An electric motor runs inside the helium circuit of a refrigerator, and we need the pressure-tight wall around it.

The can is clamped between a motor plate and an end cap by four M6 tie bolts on a 114 mm circle, which pass outside it. Both neighbours have a flat face with a spigot, 91.9 mm across and 3 mm long, that enters the can. An O-ring of 92 x 2 mm goes round each spigot.

The motor is 85 mm across and ends 58 mm from the plate's face. Return gas flows past it, and its leads need 8 mm or more between the motor and the cap's spigot. Keep the can under 80 mm long.

Pressure is 22 bar, and 26 bar at worst; we want a factor of 2 on yield. Outside is workshop air. Light weight counts, since the pump hangs from a chamber. Build rate: 300 a year.

A plain tube does it: 6061-T6, turned from tube stock and painted outside. Steel would weigh about three times as much.

The 92 mm bore fits the spigots and leaves 3.5 mm round the motor for the gas. A length of 71 mm puts the cap's spigot 10 mm behind the motor.

The O-rings set the wall, not the pressure. Each end has a counterbore 97.4 mm across and 1.5 mm deep, which squeezes the 2 mm cord by a quarter. With 102 mm outside, a land 2.3 mm wide is left to take the clamping. The tie bolts still clear the can by 3 mm.

At 26 bar the 5 mm wall carries 2.6 x 92 / 10 = 24 MPa. The thin land would see 55 MPa if it stood alone, against a yield of about 240.

CAD program (build123d, mm):

```python
"""Motor can."""

from build123d import *

CORD = 2  # O-rings round spigots
CAN_D = 102
CAN_ID = 92
CAN_L = 71
UP = (Align.CENTER, Align.CENTER, Align.MIN)


def boss(d, low, high, mode=Mode.ADD):
    with Locations((0, 0, low)):
        Cylinder(d / 2, high - low, align=UP, mode=mode)


def bore(d, low, high):
    boss(d, low, high, Mode.SUBTRACT)


def gland(d, z, cord=CORD):
    """Counterbore in the face at z for an O-ring round a spigot: a quarter of squeeze."""
    bore(d + 2.7 * cord, z - 0.75 * cord, z + 0.75 * cord)


def make_ring(outside, inside, length):
    with BuildPart() as ring:
        boss(outside, 0, length)
        bore(inside, 0, length)
    return ring.part


with BuildPart() as can:
    add(make_ring(CAN_D, CAN_ID, CAN_L))
    gland(CAN_ID, 0)
    gland(CAN_ID, CAN_L)

result = can.part
```
